We need a solder land for the signal wire of an angle sensor, 300 a year. The sensor's leads are thin silver prints on polyimide film, which will not survive soldering themselves.

Take the sensor's axis as datum. The wire's tinned end comes from behind through a 0.6 mm hole, 11 mm above the axis, and is soldered from the front. The printed lead round that hole is 1.6 mm wide and ends at a radius of 11.9 mm. Lands for two other wires begin 1.2 mm to the left and right of the hole's centre and must not be touched.

A wiper and its mount sweep out to a radius of 9.9 mm. Screw heads pass 1.15 mm in front of the film, and the finished joint has to stay below them. The wire carries 0.1 mA at most. The sensor works from 1 K to 400 K, at 1e-7 mbar and in 30 T, and is baked at 120 °C.

Solder would eat into a thin silver print, so the joint is made on a piece of copper foil that laps onto the print. Silver epoxy joins the two face to face. The foil is laser cut, which needs no tool, and gilded, so that solder and epoxy both meet a clean surface. Nickel plating is ruled out because it is magnetic.

The pad starts at a radius of 10 mm, just outside the wiper's sweep, and ends with the printed lead at 11.9 mm. It is as wide as that lead, 1.6 mm, which leaves 0.4 mm to the land on each side. About 2.8 mm² of face is left for the epoxy.

The 0.6 mm hole matches the one behind it, and at least 0.5 mm of foil surrounds it for the solder. At 0.1 mA the current does not set the thickness; 0.05 mm leaves 1.1 mm below the screw heads for the solder.

CAD program (CadQuery, mm):

```python
"""Middle pad."""

import cadquery as cq

RING_D = 24
PAD_T = 0.05
PAD_W, PAD_PITCH, PAD_HOLE_D, PAD_HOLE_Y = 1.6, 2, 0.6, 11
PAD_OD = 23.8                               # the pads lie on the film's three tails, outside the wiper's path
RESISTOR_OD = 20


def tails(inner_d, places=(-1, 0, 1)):
    """Pierced strips from this diameter out to the rim."""
    strips = (
        cq.Workplane("XY")
        .pushPoints([(i * PAD_PITCH, RING_D / 2) for i in places])
        .rect(PAD_W, RING_D)
        .pushPoints([(i * PAD_PITCH, PAD_HOLE_Y) for i in places])
        .circle(PAD_HOLE_D / 2)
        .extrude(PAD_T)
    )
    ring = cq.Workplane("XY").circle(PAD_OD / 2).circle(inner_d / 2).extrude(PAD_T)
    return strips.intersect(ring)


place = 0

result = tails(RESISTOR_OD, [place])
```
